Sixteen guide balls, 4.76 mm across at 4.9 mm pitch, lie in a groove along the side of an actuator's carriage, and fall out when it is off its rails unless this part holds them. In use it must touch neither the balls nor the rail, whose groove has a relief channel 1.5 mm wide that ends 3.6 mm beyond the balls' centres. Plastic ball returns at both ends of the row offer a 1 mm slot each, open away from the row, with its floor 46.65 mm from the row's middle, and from there a pocket that runs 2.8 mm back toward the middle, 5.2 mm inward of the balls' centres; the part must go on by hand, and 2,000 are needed a year.

Only a thin, springy part fits in the relief channel, so this is a staple bent from 0.8 mm stainless 301 wire.

Its long side runs 2.9 mm beyond the balls' centres. The balls reach 2.38 mm and the wire starts at 2.5, so they roll free with 0.12 mm to spare, yet cannot leave the groove. In the channel the wire has 0.3 mm behind it and 0.35 mm above and below.

The legs stand 94.7 mm apart, centre to centre, and turn inward to the slots. Each ends in a hook that points back toward the middle, 3.2 mm from the leg's centre, so it stops 0.3 mm short of the pocket's floor. To fit it, the legs are sprung apart and let go; the wire's own spring keeps the hooks in. Bends of 1.6 mm radius, two wire diameters, form without cracking.

The part in FreeCAD (millimetres):

```python
"""Ball wire. A long staple beside the loaded row. Sprung open, it hooks into the slots of both returns. x counts from the row's middle, y from the carriage's centre line; the balls' centres lie at y = TRACK_Y, z = 0."""

import math
import FreeCAD as App
import Part
from FreeCAD import Vector

TRACK_Y = 13.7
TURN_R = 4.9
BALL_PITCH, ROW_BALLS = TURN_R, 16
ROW_L = (ROW_BALLS - 1) * BALL_PITCH
WIRE_D, WIRE_Y, WIRE_R = 0.8, TRACK_Y + 2.9, 1.6  # holds the loaded row in while the carriage is off its rails
WIRE_LEG_X, HOOK_Y, HOOK_L = 10.6, 8.5, 3.2  # its legs' place beyond the end balls' centres, and the hook on each

leg = ROW_L / 2 + WIRE_LEG_X
half = [Vector(leg - HOOK_L, HOOK_Y, 0), Vector(leg, HOOK_Y, 0), Vector(leg, WIRE_Y, 0)]
points = half + [Vector(-p.x, p.y, p.z) for p in reversed(half)]

# straight runs joined by a quarter bend at each corner
edges = []
start = points[0]
for before, corner, after in zip(points, points[1:], points[2:]):
    u = (before - corner).normalize()
    v = (after - corner).normalize()
    bend_start = corner + u * WIRE_R
    bend_mid = corner + (u + v) * (WIRE_R * (1 - math.sqrt(0.5)))
    bend_end = corner + v * WIRE_R
    edges.append(Part.LineSegment(start, bend_start).toShape())
    edges.append(Part.Arc(bend_start, bend_mid, bend_end).toShape())
    start = bend_end
edges.append(Part.LineSegment(start, points[-1]).toShape())
path = Part.Wire(edges)

profile = Part.Wire(Part.makeCircle(WIRE_D / 2, points[0], Vector(1, 0, 0)))
wire = path.makePipeShell([profile], True, False)

result = wire
Part.show(result)
```
